This is the last gear between a traction motor and the track wheel of a 150 kg tracked robot.

Requirements:
- Meshes with a pinion of module 2.5, 40 teeth and 20° pressure angle, 110 mm away, and slows it 1.2 times.
- Sits on the end of a half shaft: a hexagon 18.92 mm across flats and 15.7 mm long, up to a shoulder. A 24 mm washer and an M8 screw close the shaft's end.
- Torque at the shaft: 59 N m continuous, 110 N m at peak, in both directions.
- Room along the shaft: 19 mm.
- Runs at up to 86 rpm in stiff grease, inside a closed case.
- As light as the load allows.
- 60 a year.

Ratio and centre distance call for 48 teeth of module 2.5, which makes the gear 125 mm across the tips. A width of 16 mm is 0.3 more than the hexagon's length, so the end washer clamps the gear and not the shaft.

At 110 N m the tooth force is 110 / 0.06 = 1,830 N. Root bending is low, about 115 MPa, but contact pressure on the flanks comes to roughly 690 MPa. I therefore use 42CrMo4 and induction harden the teeth alone; the middle stays tough and can be broached.

The bore is a 19 mm hexagon, 0.08 over the shaft, so it needs no key. Six 22 mm holes on a 66 mm circle take out weight. They leave at least 11 mm to the hexagon, 11 between holes and nearly 13 under the tooth roots. The blank is turned, drilled and broached, then hobbed.

CAD program (CadQuery, mm):

```python
"""Axle gear."""

import math
import cadquery as cq

LEAD_IN = 0.5


def polar(radius, angle):
    return radius * math.cos(math.radians(angle)), radius * math.sin(math.radians(angle))


GEAR_M = 2.5
GEAR_TEETH = 48
GEAR_W = 16
HEX = 19
HEX_BORE = 18.5


def gear_outline(module, teeth, backlash, tip):
    """Involute teeth of 20 degrees, one of them on +x."""
    pitch_r, pressure = module * teeth / 2, math.radians(20)
    base, root = pitch_r * math.cos(pressure), pitch_r - 1.25 * module
    middle = (root + tip) / 2

    def involute(a):
        return math.tan(a) - a

    def half(r):
        return math.degrees(
            math.pi / 2 / teeth - backlash / 2 / pitch_r + involute(pressure) - involute(math.acos(base / r))
        )

    def at(r, side, k):
        return polar(r, 360 * k / teeth + side * half(r))

    outline = cq.Workplane("XY").moveTo(*at(root, -1, 0))
    for k in range(teeth):
        if k:
            outline = outline.lineTo(*at(root, -1, k))
        outline = (
            outline.threePointArc(at(middle, -1, k), at(tip, -1, k))
            .threePointArc(polar(tip, 360 * k / teeth), at(tip, 1, k))
            .threePointArc(at(middle, 1, k), at(root, 1, k))
        )
    return outline.close()


GEAR_PLAY = 0.15


def spur_gear(outside, bore, teeth, circle, d):
    """With six lightening holes."""
    blank = (
        cq.Workplane("XY")
        .circle(outside / 2)
        .circle(bore / 2)
        .extrude(GEAR_W)
        .edges("%CIRCLE")
        .chamfer(LEAD_IN)
    )
    toothed = gear_outline(GEAR_M, teeth, GEAR_PLAY, outside / 2 + 0.1).extrude(GEAR_W)
    holes = cq.Workplane("XY").polarArray(circle, 30, 360, 6).circle(d / 2).extrude(GEAR_W)
    return blank.intersect(toothed).cut(holes)


gear = spur_gear(GEAR_M * (GEAR_TEETH + 2), HEX_BORE, GEAR_TEETH, 33, 22)
hexagon = cq.Workplane("XY").polygon(6, HEX / math.cos(math.radians(30))).extrude(GEAR_W)

result = gear.cut(hexagon)
```
